- Connects an eccentric with the rocker that feeds the sacks in a sewing head; 2,750 strokes a minute, no oil, lint about.
- Large end: a sealed ball bearing 30 x 42 x 7 on the eccentric, to be held tight by its outer ring.
- Small end: a dry bush 8 x 10 x 8 on an 8 mm stud. Its axis is parallel, 46 mm from the bearing's.
- Height, from the stud's shoulder: the stud is free from 0 to 10.4, up to a clip; the bearing lies at 1.6 to 8.6.
- Room: a moving part comes within 26 mm of the bearing's axis. A 15 mm boss stands 20 mm from the stud's axis.
- Load: about 800 N, push and pull (estimate).
- 400 a year.

The stud's free length sets the thickness: 10 mm fits between shoulder and clip with 0.4 mm to spare, and covers both bearing and bush. With one thickness throughout, the rod can be milled from flat C45 and then blackened.

Round the bearing only 26 mm are free. I make the ring 25 mm in radius, which leaves a 4 mm wall. The bore is 41.98 mm, so the outer ring sits tight and cannot creep under a load that reverses at every stroke.

The small end has 8 mm radius round a reamed 10 mm hole, well clear of the boss. Its wall of 3 mm is the thinnest place: 800 / (2 x 3 x 10) = 13 MPa in plain pull. The shank is 16 mm wide and runs into the ring with 5.5 mm corners, which a common end mill leaves and which keep the stress down there.

The part in OpenSCAD (millimetres):

```openscad
// Feed rod.

$fn = 96;

CORNER = 5.5;

FEED_BEARING_D = 42;
FEED_ROD = 46;
FEED_T = 10;

// Two round ends joined by their tangents.
module arm() {
    hull() {
        translate([10, 0]) circle(r = 8);
        translate([FEED_ROD, 0]) circle(r = 8);
    }
}

module body() {
    // Rounds the upright inside corners of a milled piece.
    offset(r = -CORNER) offset(delta = CORNER)
        union() {
            circle(d = FEED_BEARING_D + 2 * 4);
            arm();
        }
}

module feed_rod() {
    linear_extrude(height = FEED_T)
        difference() {
            body();
            circle(d = FEED_BEARING_D - 0.02);  // 6806 bearing
            translate([FEED_ROD, 0]) circle(d = 10);
        }
}

feed_rod();
```
